- Driven wheel centre of an 80 kg indoor robot.
- Datum: the tyre's inner edge, measured outward along the axle.
- Bought polyurethane tyre: 160 outside, 40 wide, made for a 140 rim. It has a groove in its bore, 7 wide at the mouth and 1.5 deep, centred at 20.
- Axle Ø17, ending at 33.5, with a 5 × 5 × 12 parallel key that spans 20 to 32 and stands 2 proud.
- The hub is clamped between a spacer face at 18 and an M8 screw with a Ø24 washer, which must not bottom on the axle.
- A fixed bearing housing, Ø44, reaches out to 16.
- Loads: 392 N radial, 15 N m peak.
- Wet floors. 600 a year.

The bearing housing reaches well inside the tyre, so the hub is dished: its web starts at 18 mm, leaving 2 mm to the housing. That keeps the tyre's load close to the bearings.

It is turned from 6061 bar, broached for the key and anodised. The web is 16 mm thick and ends at 34, half a millimetre past the axle, so the washer clamps the hub and not the shaft.

At 15 N m the key carries 15/0.0085 = 1.76 kN. On 7 mm of straight flank, 2 mm high, that is 126 MPa, under half of the alloy's yield.

The rim is 6 mm thick. A rib 1.5 mm high fills the tyre's groove and keeps the tyre from walking off sideways. Six 24 mm holes lighten the web and leave 18 mm between them.

The model, in CadQuery:

```python
"""Wheel hub. Dished round the bearing housing; a rib keeps the tyre on. Zero is the rim's inner edge."""

import cadquery as cq

WHEEL_W = 40
WHEEL_X = 190
RIM_D = 140
RIM_T = 6
RIM_RIB = (1.5, 4)
WEB_X = (188, 204)
AXLE_D = 17
KEY = (5, 12, 196)
HUB_KEYWAY = AXLE_D / 2 + 2.3


def rim_rib(r):
    (high, wide), middle = RIM_RIB, WHEEL_W / 2
    return [(r, middle - wide / 2 - high), (r + high, middle - wide / 2), (r + high, middle + wide / 2), (r, middle + wide / 2 + high)]


inside = WHEEL_X - WHEEL_W / 2
web, rim = [x - inside for x in WEB_X], RIM_D / 2 - RIM_T

# A half section (radius, z), revolved about Z
hub = (
    cq.Workplane("XZ")
    .polyline([
        (AXLE_D / 2, web[0]), (rim, web[0]), (rim, 0), (RIM_D / 2, 0),
        *rim_rib(RIM_D / 2),
        (RIM_D / 2, WHEEL_W), (rim, WHEEL_W), (rim, web[1]), (AXLE_D / 2, web[1]),
    ])
    .close()
    .revolve(360, (0, 0, 0), (0, 1, 0))
)

# The bore's ends, then web to rim (next in radius after the bore's chamfers)
hub = hub.edges(cq.selectors.RadiusNthSelector(0)).chamfer(0.5)
hub = hub.edges(cq.selectors.RadiusNthSelector(2)).edges("not(<Z or >Z)").fillet(2)

# The rim's ends, inner and outer edges
hub = hub.edges("<Z or >Z").edges(cq.selectors.RadiusNthSelector(0)).chamfer(0.5)
hub = hub.edges("<Z or >Z").edges(cq.selectors.RadiusNthSelector(-1)).chamfer(1)

keyway = cq.Workplane("XY", origin=(0, 0, web[0])).box(
    HUB_KEYWAY, KEY[0], web[1] - web[0], centered=(False, True, False)
)
holes = (
    cq.Workplane("XY", origin=(0, 0, web[1]))
    .polarArray(42, -90, 360, 6)
    .circle(24 / 2)
    .extrude(-WHEEL_W)
)

result = hub.cut(keyway).cut(holes)
```
